In a servo's train this compound gear turns at 409 rpm on a 1.5 mm steel pin that rises from a hood over the motor's pinion. Taking z = 0 at the gear's underside, the hood fills a radius of 3.6 mm up to z = 2.0 and its boss 1.8 mm up to z = 4.0, where the gear rests; a 7-tooth acetal pinion (module 0.5, 25°, shift +0.42) at 9.0 mm centres drives it 4.29:1 between z = −0.3 and 2.0, and it drives a 24-tooth PBT wheel (module 0.6, 27.5°, shift −0.65) on equal centres 3.43:1 between z = 7.6 and 11.0. That wheel's own pinion leaves a radius of 5.1 mm from z = 2.1 to 7.6, and a fixed boss stands at z = 11.1. Stall torque is 0.092 N m, and 100,000 a year are wanted.

The hood stands where a normal gear would have its hub, so this one is a bell. A hollow drum, 3.9 mm in radius inside, drops over the hood and carries the 30-tooth wheel at its open end. Its outside radius of 4.8 mm passes the neighbouring pinion by 0.3 mm.

The bore can only begin above the hood's boss. I run it from there to the countersink at the top, 6.2 mm long and 1.53 mm wide, because the wheel overhangs it and would tilt on a short one.

With a tenth lost to friction, the 7-tooth pinion on top takes 0.9 × 0.092 N m / 2.03 mm = 41 N from the wheel it drives. Glass-filled nylon bears that: I estimate 54 MPa at the pinion's roots and 62 at the wheel's, against 110, with stub teeth and full-radius roots. It also differs from both mating resins.

In the mould, one half has both rings of teeth and the other the drum's hollow and the bore. The ring gate is on the pinion's end, where a countersink removes it.

The part in CadQuery (millimetres):

```python
"""Second gear."""

from math import acos, cos, degrees, pi, radians, sin, tan
import cadquery as cq

FIT = 0.1  # play between the gear and the hood's boss
BLEND = 0.3  # inside corners of the mouldings
ROOF = 1.2
STAGES = [(0.3, 9, 51, 0.35, 20, 0.06), (0.5, 7, 30, 0.42, 25, 0.06), (0.6, 7, 24, 0.18, 27.5, 0.04), (0.75, 8, 20, 0.16, 20, 0.04)]
CENTRES = [9.0, 9.0, 9.0, 10.8]  # each wheel's profile shift follows from its centres
ADDENDA = [(1.0, 1.0), (0.85, 0.95), (0.9, 0.85), (1.02, 0.78)]
FLANK_FEET = [(0.75, 0.75), (0.77, 0.43), (0.6, 0.58), (0.44, 0.74)]  # below the flank's foot the root is one full radius
PIN_LEAD_IN = 0.1
GEAR_BORE = 1.53
GATE_SINK_D = 2.7  # the countersink that cuts a gear's ring gate off, below its thrust face
Z_HOOD_BOSS = 29.0
Z_GEAR_TOP = 36.0
Z_GEAR2, GEAR2_FACE, DRUM_R, DRUM_WALL, GEAR2_HUB_R, GEAR2_PINION_L = 25.0, 1.8, 3.9, 0.9, 2.8, 3.8


def level(z):
    return cq.Workplane("XY", origin=(0, 0, z))


def polar(radius, angle):
    return radius * cos(radians(angle)), radius * sin(radians(angle))


def involute(angle):
    return tan(angle) - angle


def wheel_shift(stage):
    """The profile shift with which a stage's wheel meshes with its pinion at their centres."""
    module, small, large, shift, pressure_angle, _ = STAGES[stage]
    alpha = radians(pressure_angle)
    working = acos(module * (small + large) / 2 * cos(alpha) / CENTRES[stage])
    return (involute(working) - involute(alpha)) * (small + large) / (2 * tan(alpha)) - shift


def teeth(z, stage, pinion, gap_first=False):
    """Involute outline of a stage's pinion or wheel at height z, with a tooth or a gap toward +x."""
    module, small, large, shift, pressure_angle, backlash = STAGES[stage]
    count, shift, mate = (small, shift, 0) if pinion else (large, wheel_shift(stage), 1)
    addendum, foot = ADDENDA[stage][mate], FLANK_FEET[stage][mate]
    alpha, pitch_r = radians(pressure_angle), module * count / 2
    base_r, tip_r, foot_r = pitch_r * cos(alpha), pitch_r + module * (shift + addendum), pitch_r + module * (shift - foot)
    thickness = module * (pi / 2 + 2 * shift * tan(alpha)) - (0 if pinion else backlash)

    def half(radius):
        roll = acos(min(base_r / radius, 1))
        return degrees(thickness / (2 * pitch_r) + involute(alpha) - involute(roll))

    start_r = max(base_r, foot_r)
    radii = [start_r + (tip_r - start_r) * share for share in (0, 0.15, 0.4, 0.7, 1)]
    step, lean = 360 / count, acos(base_r / start_r)

    # the root arc runs on from the flanks; root_r is its deepest point
    half_gap = radians(step / 2 - half(foot_r))
    root_r = foot_r * (cos(half_gap) - sin(half_gap) * tan((pi / 2 - half_gap - lean) / 2))

    first = gap_first / 2 * step
    outline = level(z).moveTo(*polar(foot_r, first - half(foot_r)))
    for k in range(count):
        at = first + k * step
        rising = [polar(r, at - half(r)) for r in radii]
        falling = [polar(r, at + half(r)) for r in reversed(radii)]
        if start_r > foot_r:
            outline = outline.lineTo(*rising[0])
        outline = (
            outline.spline(rising[1:], includeCurrent=True)
            .lineTo(*falling[0])
            .spline(falling[1:], includeCurrent=True)
        )
        if start_r > foot_r:
            outline = outline.lineTo(*polar(foot_r, at + half(foot_r)))
        outline = outline.threePointArc(polar(root_r, at + step / 2), polar(foot_r, at + step - half(foot_r)))
    return outline.close()


def spread(height, draft):
    return height * tan(radians(draft))


def make_gear_2():
    """Its hollow drum covers the hood and bears on the hood's boss.

    The part's z = 0 is its underside; the Z_ levels above count from the servo's base.
    """
    hollow, height = Z_HOOD_BOSS + FIT - Z_GEAR2, Z_GEAR_TOP - Z_GEAR2

    # toothed wheel and drum
    drum = level(GEAR2_FACE).circle(DRUM_R + DRUM_WALL).extrude(hollow + ROOF - GEAR2_FACE, taper=1)
    gear = teeth(0, 1, False, gap_first=True).extrude(GEAR2_FACE).union(drum)
    gear = gear.faces(">Z").edges().fillet(0.6)
    gear = gear.edges(cq.selectors.NearestToPointSelector((0, 0, GEAR2_FACE))).fillet(BLEND)

    # hub and pinion
    hub = level(hollow + ROOF).circle(GEAR2_HUB_R).extrude(height - GEAR2_PINION_L - hollow - ROOF, taper=1)
    pinion = teeth(height - GEAR2_PINION_L, 2, True).extrude(GEAR2_PINION_L)
    gear = gear.union(hub).union(pinion)

    # hollow of the drum
    gear = gear.cut(level(0).circle(DRUM_R + spread(hollow, 1)).extrude(hollow, taper=1))
    gear = gear.edges(cq.selectors.NearestToPointSelector((0, 0, hollow))).fillet(BLEND)

    # bore, with a lead-in below and the gate's countersink on top
    r, sink_r = GEAR_BORE / 2, GATE_SINK_D / 2
    bore = (
        cq.Workplane("XZ")
        .polyline([
            (0, hollow),
            (r + PIN_LEAD_IN, hollow),
            (r, hollow + PIN_LEAD_IN),
            (r, height - (sink_r - r)),
            (sink_r, height),
            (0, height),
        ])
        .close()
        .revolve(360, (0, 0, 0), (0, 1, 0))
    )
    return gear.cut(bore)


result = make_gear_2()
```
